This plate closes the top of a router's tower. It hangs the vertical ball screw and carries its belt drive. Datum: screw axis, underside; y to the rear.

- Tower top: y 2 to 50, but only from y 5 within x ±76.5, and from y 30 within x ±41.5, where the screw's trough runs. M8 threads at x ±58 and ±86, y 32; 6 mm dowels at x ±28, y 40.
- Two 7204 bearings, 47 mm across, 28 high together, go in from above. Their retainer has M5 screws at x ±30, y ±19. The screw is 25 mm thick. A buffer ring, 38 mm across, is glued to the plate's underside round it.
- A 90 mm square reducer hangs through at y 137.5. Its plate lies on top, with M8 threads 80 to each side and 40 fore and aft. It moves 3 mm each way to tension the belt. The jack bar's M8 screws are at x ±62, y 64.5, and the jack screw needs spanner room at y 44.
- Side covers 196 apart: M5 at y -5 and 137.5, z 17.5. Dust strip at y -29: M4 at x ±32, z 12.
- Peak thrust 6 kN, up or down.

Bearing seat and drive sit in one plate, so the belt's pull stays inside it. I mill it from 35 mm 6061 precision plate, 196 x 229 mm.

The seat is 27.6 mm deep for 28 mm of bearings. They stand 0.4 mm proud, so the retainer clamps them. Below, a 39 mm bore leaves a shoulder on which 6 kN makes 11 MPa, and a 27 mm hole passes the screw.

Upward thrust tips the plate about the tower's rear edge, 18 mm behind the screws: 6 x 50 / 18 = 16.7 kN, or 4.2 kN for each of the four M8. Their heads are sunk 9 mm, with 26 mm of plate beneath.

A 94 mm notch, open to the rear, lets the reducer slide in. Four slots, 15 x 9 mm, give the 3 mm of belt travel each way. A pocket 12 mm deep makes room for the spanner.

Holes in the edges and the underside are cut in a jig.

The model, in build123d:

```python
"""Head plate. The ball screw's axis is z."""

from build123d import *

FRONT = (0, -1, 0)
UP = (0, 0, 1)
DOWN = (0, 0, -1)
BOTH = (1, -1)
ADD, CUT = Mode.ADD, Mode.SUBTRACT
ON_BASE = (Align.CENTER, Align.CENTER, Align.MIN)
HANGING = (Align.CENTER, Align.CENTER, Align.MAX)


def corners(x, y, about=(0, 0)):
    return [(about[0] + a * x, about[1] + b * y) for a in BOTH for b in BOTH]


PITCH = {3: 0.5, 4: 0.7, 5: 0.8, 6: 1, 8: 1.25, 12: 1.75, 16: 2, 20: 2.5}
CLEAR = {3: 3.4, 4: 4.5, 5: 5.5, 6: 6.6, 8: 9, 12: 13.5, 16: 17.5}
COUNTERBORE = {5: 9, 6: 11, 8: 15, 16: 26}
LEAD_IN = 0.5
SLIP = 0.03
CLAMP_HOLES, CLAMP_SLOT, DRIVE_NOTCH = corners(80, 40), 15, 47
JACK_Y = -73
JACK_SCREW_X = 62
TOWER_W = 196
HEAD_T = 35
HEAD_FRONT = 29
HEAD_REAR = 200
HEAD_GRIP = 26
HEAD_SCREWS, HEAD_DOWELS = [(x, 32) for x in (-86, -58, 58, 86)], [(28, 40), (-28, 40)]
JACK_POCKET_Y, JACK_POCKET, JACK_POCKET_DEPTH = 44, (48, 24, 7), 12  # room for a spanner's jaws round the belt's jack screw and its nut
THRUST_D = 47
THRUST_W = 14
THRUST_CLEAR = 39
THRUST_PROUD = 0.4  # the outer rings stand out of their seat, so that the retainer clamps them
THRUST_SEAT, THRUST_RELIEF = 2 * THRUST_W - THRUST_PROUD, 2 * THRUST_W + 2
RETAINER_HOLES = corners(30, 19)
BELT_CENTRES = 137.5
TAIL_CLEAR = 27
DUST_TOP_X = 32
HEAD_COVER_Y = (-5, BELT_CENTRES)


def frame(origin, z, x=None):
    return Plane(origin=origin, z_dir=z, x_dir=x).location


def facing(way, points):
    return [frame(p, way) for p in points]


def level(points, z):
    return [(x, y, z) for x, y in points]


def block(xs, ys, zs, mode=ADD):
    with Locations((min(xs), min(ys), min(zs))):
        Box(abs(xs[1] - xs[0]), abs(ys[1] - ys[0]), abs(zs[1] - zs[0]), align=Align.MIN, mode=mode)


def disc(d, z0, z1, mode=ADD):
    with Locations((0, 0, z0)):
        Cylinder(d / 2, z1 - z0, align=ON_BASE, mode=mode)


def holes(points, way, d, depth, lead_in=0):
    with Locations(*facing(way, points)):
        disc(d, -depth, 0, CUT)
        if lead_in:
            Cone(d / 2, d / 2 + lead_in, lead_in, align=HANGING, mode=CUT)


def counterbored(points, way, m, depth, grip):
    holes(points, way, CLEAR[m], depth)
    holes(points, way, COUNTERBORE[m], depth - grip)


def tapped(points, way, m, depth):
    """A blind thread; the tap drill runs three pitches deeper."""
    holes(points, way, m, depth)
    holes(points, way, round(m - PITCH[m] + 0.01, 1), depth + 3 * PITCH[m])


def clamp_slots(about, depth):
    with BuildSketch() as slots:
        with Locations(*[(about[0] + x, about[1] + y) for x, y in CLAMP_HOLES]):
            SlotOverall(CLAMP_SLOT, CLEAR[8], rotation=90)
    extrude(slots.sketch, depth, mode=CUT)


def rounded(w, h, r):
    with BuildSketch() as section:
        RectangleRounded(w, h, r)
    return section.sketch


def along_z(section, z0, z1, mode=ADD):
    extrude(Plane.XY.offset(z0) * section, z1 - z0, dir=UP, mode=mode)


def drive_notch(y, end, thickness):
    """Lets a reducer at y in from the plate's rear end."""
    along_z(Pos(0, y - DRIVE_NOTCH - 5 + end / 2) * rounded(2 * DRIVE_NOTCH, end, 9), 0, thickness, CUT)
    clamp_slots((0, y), thickness)


w = TOWER_W / 2
with BuildPart() as plate:
    block((-w, w), (-HEAD_FRONT, HEAD_REAR), (0, HEAD_T))
    drive_notch(BELT_CENTRES, HEAD_REAR, HEAD_T)
    holes([(s * JACK_SCREW_X, BELT_CENTRES + JACK_Y, HEAD_T) for s in BOTH], UP, CLEAR[8], HEAD_T)
    along_z(Pos(0, JACK_POCKET_Y) * rounded(*JACK_POCKET), HEAD_T - JACK_POCKET_DEPTH, HEAD_T, CUT)
    holes([(0, 0, HEAD_T)], UP, TAIL_CLEAR, HEAD_T)
    holes([(0, 0, HEAD_T)], UP, THRUST_CLEAR, THRUST_RELIEF)
    holes([(0, 0, HEAD_T)], UP, THRUST_D, THRUST_SEAT, LEAD_IN)
    tapped(level(RETAINER_HOLES, HEAD_T), UP, 5, 12)
    counterbored(level(HEAD_SCREWS, HEAD_T), UP, 8, HEAD_T, HEAD_GRIP)
    holes(level(HEAD_DOWELS, 0), DOWN, 6 + SLIP, 12)
    tapped([(s * DUST_TOP_X, -HEAD_FRONT, 12) for s in BOTH], FRONT, 4, 8)
    for s in BOTH:
        tapped([(s * w, y, HEAD_T / 2) for y in HEAD_COVER_Y], (s, 0, 0), 5, 10)

result = plate.part
```
